This housing joins the two end shields of a servo motor, holds the stator against 20 N m and helps to shed 250 W in air of 40 °C, reaching about 110 °C; 3,000 are needed a year, at most 135 mm wide. Measured from its front end, it takes a 104 mm spigot 6 mm long, a steel stator pack of 105.18 mm diameter from 45.5 to 131.5 mm, and at 140 mm a 105.5 mm spigot 6 mm long; a 4 mm pin enters the pack from above at 123 mm, 9.3 mm beside the centre line. Four M4 tie screws run through it on a 114 mm circle, 52.5° from horizontal, four M8 screws with 15 mm washers must reach the front flange on a 130 mm circle at 45°, and a terminal box sits 56 mm above the axis on M4 screws at 123 mm, 22 mm either side. The box's bare feet earth the housing, and its end faces carry the earth on to the shields.

Nearly everything here runs lengthwise, so I extrude it in 6063-T6: fins, flat top, corner channels and 4.8 mm tie-screw holes come with the profile, and nobody drills 140 mm deep.

The lathe then bores 104, 105 and 105.5 mm. The pack enters from the rear and stops on the 0.5 mm step at 45.5 mm. Its seat is 0.18 mm smaller than the pack. Heating by 200 K opens it by 105 × 23e-6 × 200 = 0.48 mm, enough to drop the pack in. Hot aluminium loses grip on steel, so the top wall, 3.5 mm at its thinnest over the pack, is drilled for the pin.

The 14 mm corner channels are milled to 15.5 mm over the front 39 mm for the washers, and scallops above and below let the M8 screws drop in. Side pads bring the width to 121 mm. Saw and cutter leave sharp edges, also at the scallops, where they would cut the fingers that drop the screws in. So every cut edge that a hand meets is broken by 0.3 mm on the mill, before painting; the model notes this as EDGE_BREAK and leaves it undrawn. Black paint helps it radiate, but must stay off the bores, both end faces and the spots under the box's feet, or it spoils the fits and the earth.

The model, in FreeCAD:

```python
"""Housing: z = 0 is its front end, and y points up.

Names that end in _Y, and the second number of each screw's place, count from the motor's mounting face, 13 mm ahead of that end."""

import math
import FreeCAD as App
import Part
from FreeCAD import Vector

LEAD_IN = 0.5
# edge break 0.3: milled before painting on all sawn and milled edges that a hand meets, the scallops' too, and left undrawn
SPIGOT_L = 6
SCREW = 4  # M4 holds the shields and the terminal box
FRAME = 112
BOLT_CIRCLE = 130
FLANGE_T = 13
HOUSING_L = 140
JOINT_Y = FLANGE_T + HOUSING_L
TOP_FLAT_X, TOP_RIB_X, TOP_EDGE_X, TOP_GROOVE = 30.5, 37, 44, 1
CHANNEL_D = 14
WASHER_WAY_D, WASHER_WAY_Y = 15.5, 52  # from the scallop to the front flange, for an M8 screw ISO 4762 on a washer ISO 7092
LIP_X, LIP_Z = 53, 42
PAD_X, PAD_Z = 60.5, 19.5
FINS = ((58, 35), (59.5, 29))  # tip and height of each
FIN_TIP, FIN_ROOT = 2, 3
PROFILE_R = 0.5
SCALLOP_Y, SCALLOP_X, SCALLOP_R, SCALLOP_Z = 41, 39, 22, 41
NICK_Y, NICK_D = 103, 6  # in the uppermost fin of each side
NICK_Z = (FINS[0][1] + FINS[1][1]) / 2
EXTRUDED_BORE, FRONT_BORE, REAR_BORE, REAR_BORE_L = 103, 104, 105.5, 7.5
TIE_CIRCLE = 114
TIE_ANGLE = 52.5
TIE_HOLE = 4.8  # ISO 273 coarse, as extruded
STATOR_D = 105
SHEET_T, SHEETS = 0.5, 172  # the pack is built to length under the press, within one sheet, whatever the count
STACK_GAP = 2.5  # between the pack and the rear spigot
STACK_L = SHEETS * SHEET_T
STACK_Y = JOINT_Y - SPIGOT_L - STACK_GAP - STACK_L  # against the housing's shoulder
PIN_D = 4
PIN_X = 9.3
PIN_Y = 136
BOX_Y = 153
HOUSING_SCREW = (22, 136)


def polar(diameter, angles):
    return [Vector(diameter / 2 * math.cos(math.radians(a)), diameter / 2 * math.sin(math.radians(a)), 0) for a in angles]


def mirrored(angle):
    return (angle, 180 - angle, 180 + angle, -angle)


BOLTS = polar(BOLT_CIRCLE, mirrored(45))
TIES = polar(TIE_CIRCLE, mirrored(TIE_ANGLE))
HOUSING_SCREWS = [(i * HOUSING_SCREW[0], HOUSING_SCREW[1] - BOX_Y) for i in (-1, 1)]


def outline(points):
    """A polygon; a third number rounds that corner."""
    corners = [Vector(p[0], p[1], 0) for p in points]
    bends = []
    for i, point in enumerate(points):
        corner = corners[i]
        if len(point) < 3:
            bends.append((corner,))
            continue
        radius = point[2]
        back = (corners[i - 1] - corner).normalize()
        ahead = (corners[(i + 1) % len(corners)] - corner).normalize()
        half = back.getAngle(ahead) / 2
        reach = radius / math.tan(half)
        middle = corner + (back + ahead).normalize() * (radius / math.sin(half) - radius)
        bends.append((corner + back * reach, middle, corner + ahead * reach))
    edges = []
    for i, bend in enumerate(bends):
        edges.append(Part.LineSegment(bends[i - 1][-1], bend[0]).toShape())
        if len(bend) == 3:
            edges.append(Part.Arc(*bend).toShape())
    return Part.Face(Part.Wire(edges))


def half_section(*points):
    """Radius and z, to be revolved about z."""
    corners = [Vector(x, 0, z) for x, z in points]
    return Part.Face(Part.makePolygon(corners + corners[:1]))


def under_box(origin_y):
    """The seat of the terminal box, on a piece whose z = 0 lies at origin_y."""
    turn = App.Rotation(Vector(-1, 0, 0), Vector(0, 0, 1), Vector(0, 1, 0), "XYZ")
    return App.Placement(Vector(0, FRAME / 2, BOX_Y - origin_y), turn)


def housing_profile():
    top, r = FRAME / 2, PROFILE_R
    quarter = [(0, 0), (0, top), (TOP_FLAT_X, top, 2 * r), (TOP_FLAT_X + TOP_GROOVE, top - TOP_GROOVE, 2 * r), (TOP_RIB_X - r, top - TOP_GROOVE, r), (TOP_RIB_X, top, r), (TOP_EDGE_X, top, 2 * r), (TOP_EDGE_X, LIP_Z), (LIP_X, LIP_Z, r)]
    for x, z in FINS:
        quarter += [(LIP_X, z + FIN_ROOT / 2, 2 * r), (x, z + FIN_TIP / 2, r), (x, z - FIN_TIP / 2, r), (LIP_X, z - FIN_ROOT / 2, 2 * r)]
    quarter += [(LIP_X, PAD_Z, 2 * r), (PAD_X, PAD_Z, r), (PAD_X, 0)]
    profile = outline(quarter).extrude(Vector(0, 0, HOUSING_L))
    profile = profile.cut(Part.makeCylinder(CHANNEL_D / 2, HOUSING_L, BOLTS[0]))
    middle = BOLTS[0] + Vector(0, 0, HOUSING_L / 2)
    lips = [e for e in profile.Edges if abs(e.CenterOfMass.distanceToPoint(middle) - CHANNEL_D / 2) < 0.01]
    profile = profile.makeFillet(r, lips)
    profile = profile.fuse(profile.mirror(Vector(0, 0, 0), Vector(1, 0, 0))).removeSplitter()
    profile = profile.fuse(profile.mirror(Vector(0, 0, 0), Vector(0, 1, 0))).removeSplitter()
    profile = profile.cut(Part.makeCylinder(EXTRUDED_BORE / 2, HOUSING_L))
    return profile.cut([Part.makeCylinder(TIE_HOLE / 2, HOUSING_L, p) for p in TIES])


front, seat, rear, stop, step = FRONT_BORE / 2, STATOR_D / 2, REAR_BORE / 2, STACK_Y - FLANGE_T, HOUSING_L - REAR_BORE_L
housing = housing_profile()
bore = half_section((0, 0), (front + LEAD_IN, 0), (front, LEAD_IN), (front, stop), (seat, stop), (seat, step - LEAD_IN), (rear, step), (rear, HOUSING_L - LEAD_IN), (rear + LEAD_IN, HOUSING_L), (0, HOUSING_L))
housing = housing.cut(bore.revolve(Vector(0, 0, 0), Vector(0, 0, 1), 360))

# scallops, through which the mounting screws are dropped into the channels
for side in (1, -1):
    housing = housing.cut([
        Part.makeCylinder(SCALLOP_R, FRAME / 2, Vector(i * (SCALLOP_X + SCALLOP_R), side * SCALLOP_Z, SCALLOP_Y - FLANGE_T), Vector(0, side, 0))
        for i in (-1, 1)
    ])
housing = housing.cut([Part.makeCylinder(WASHER_WAY_D / 2, WASHER_WAY_Y - FLANGE_T, p) for p in BOLTS])
housing = housing.cut([
    Part.makeCylinder(NICK_D / 2, FRAME / 2, Vector(i * FINS[0][0], NICK_Z, NICK_Y - FLANGE_T), Vector(0, 1, 0))
    for i in (-1, 1)
])

box_seat = under_box(FLANGE_T)
holes = [(SCREW, x, y) for x, y in HOUSING_SCREWS] + [(PIN_D, PIN_X, PIN_Y - BOX_Y)]
housing = housing.cut([
    Part.makeCylinder(diameter / 2, FRAME / 6, box_seat.multVec(Vector(x, y, 0)), Vector(0, -1, 0))
    for diameter, x, y in holes
])

result = housing.removeSplitter()
Part.show(result)
```
